We need the upright that carries the boom of a battery-driven glass lifter, 150 a year. Heights are from the ground.

- Foot: on a steel floor that rises 5.5° to the rear and lies 265.3 mm up at the upright's axis. Top: 985 mm, closed by a plate.
- Left and right: steel plates whose inner faces are 88.9 mm apart. The lower pair ends at 410 mm; the upper pair starts at 796 mm and holds the boom pivot at 1,128 mm.
- Rear: a 76.2 mm steering tube touches it, its axis 82.55 mm behind ours.
- Load at the pivot: 16.5 kN up with 2.6 kN forward, or 25 kN straight up.
- M6 clip screws in front: at 520 and 640 mm on the centre line, and at 825 mm, 14 mm to the right. A cable bracket behind: two M6 at 947.8 mm, 22 mm each side.
- A cable leaves on the right at 560 mm through a 25 mm grommet.

It works outdoors.

The side plates and the steering tube need flat faces 44.45 mm from the axis, so a square tube of 88.9 mm fits without packing. It is sawn from S355 stock with a 4.76 mm wall.

The worst bending is at the top of the lower plates: 2.6 kN × 0.718 m = 1.9 kN m. On about 40,000 mm³ that is 47 MPa, and the upward pull adds 11 MPa. The straight pull of 25 kN alone gives 16 MPa.

The foot is sawn at 5.5° so that it sits on the sloping floor all round. The lower plates cover its side edges, so it is welded to the floor in front and at the rear corners, and to the plates themselves. The five M6 holes are tapped straight into the wall, which gives nearly five threads, enough for clips and a cable bracket.

The 25 mm cable hole sits in the middle of the right wall. That is near the neutral axis for fore-and-aft bending, so it costs little strength. The tube is painted after welding, but no paint reaches its inside. Without a drain, water that gets in round the cable would stand at the foot and rust it from within. So there is a notch 10 mm wide and 10 mm high in the lower edge of the front wall, in the middle, where the floor inside is lowest. The front seam stops on each side of the notch and leaves it open.

CAD program (build123d, mm):

```python
"""Post."""

import math
from collections import namedtuple
from build123d import *

T5 = 4.76
HOOD_REAR = 927.5
PAN_SLOPE = 5.5
PAN_Z = 268
POST_X = 850
POST = 88.9
POST_TOP = 985
BOOM_R = 9.53
BRACKET_SCREWS = (-22, 22)
DRAIN = 10  # width and height of the notch


def sin(degrees):
    return math.sin(math.radians(degrees))


def cos(degrees):
    return math.cos(math.radians(degrees))


def tan(degrees):
    return math.tan(math.radians(degrees))


def floor_z(x):
    """Top of the sloping floor."""
    return PAN_Z + (x - HOOD_REAR) * tan(PAN_SLOPE) + T5 / cos(PAN_SLOPE)


Clip = namedtuple("Clip", "bore screw turn")
POST_CLIP = Clip(30, (0, 640), 0)
REMOTE_CLIP = Clip(7, (14, 825), 0)
CROSSING_Z = 520


def box_section(wide, high, wall, r):
    with BuildSketch() as sketch:
        RectangleRounded(wide, high, r)
        RectangleRounded(wide - 2 * wall, high - 2 * wall, r - wall, mode=Mode.SUBTRACT)
    return sketch.sketch


def hole(at, along, d, depth, point=False):
    """A drilled hole in the piece that is being built."""
    with Locations(Plane(at, z_dir=along)):
        Cylinder(d / 2, depth, align=ON_Z, mode=Mode.SUBTRACT)
        if point:
            with Locations((0, 0, depth)):
                Cone(d / 2, 0, d / 2 / tan(59), align=ON_Z, mode=Mode.SUBTRACT)


ON_Z = (Align.CENTER, Align.CENTER, Align.MIN)
PLUS_X = (1, 0, 0)
MINUS_X = (-1, 0, 0)
MINUS_Y = (0, -1, 0)

with BuildPart() as part:
    foot = floor_z(POST_X)
    extrude(Plane.XY.offset(foot - 10) * box_section(POST, POST, T5, BOOM_R), POST_TOP - foot + 10)
    split(bisect_by=Plane((0, 0, foot), z_dir=(-sin(PAN_SLOPE), 0, cos(PAN_SLOPE))))
    hole((-POST / 2, -POST_CLIP.screw[0], POST_CLIP.screw[1]), PLUS_X, 6, T5)
    hole((-POST / 2, 0, CROSSING_Z), PLUS_X, 6, T5)
    hole((-POST / 2, *REMOTE_CLIP.screw), PLUS_X, 6, T5)
    for y in BRACKET_SCREWS:
        hole((POST / 2, y, POST_TOP + T5 - 42), MINUS_X, 6, T5)
    hole((0, POST / 2, 560), MINUS_Y, 25, T5)  # way out for the tiller cable
    with Locations((-POST / 2, 0, foot - POST / 2 * tan(PAN_SLOPE))):  # drain in the front wall's lower edge, kept free of weld
        Box(3 * T5, DRAIN, 2 * DRAIN, mode=Mode.SUBTRACT)

result = part.part
```
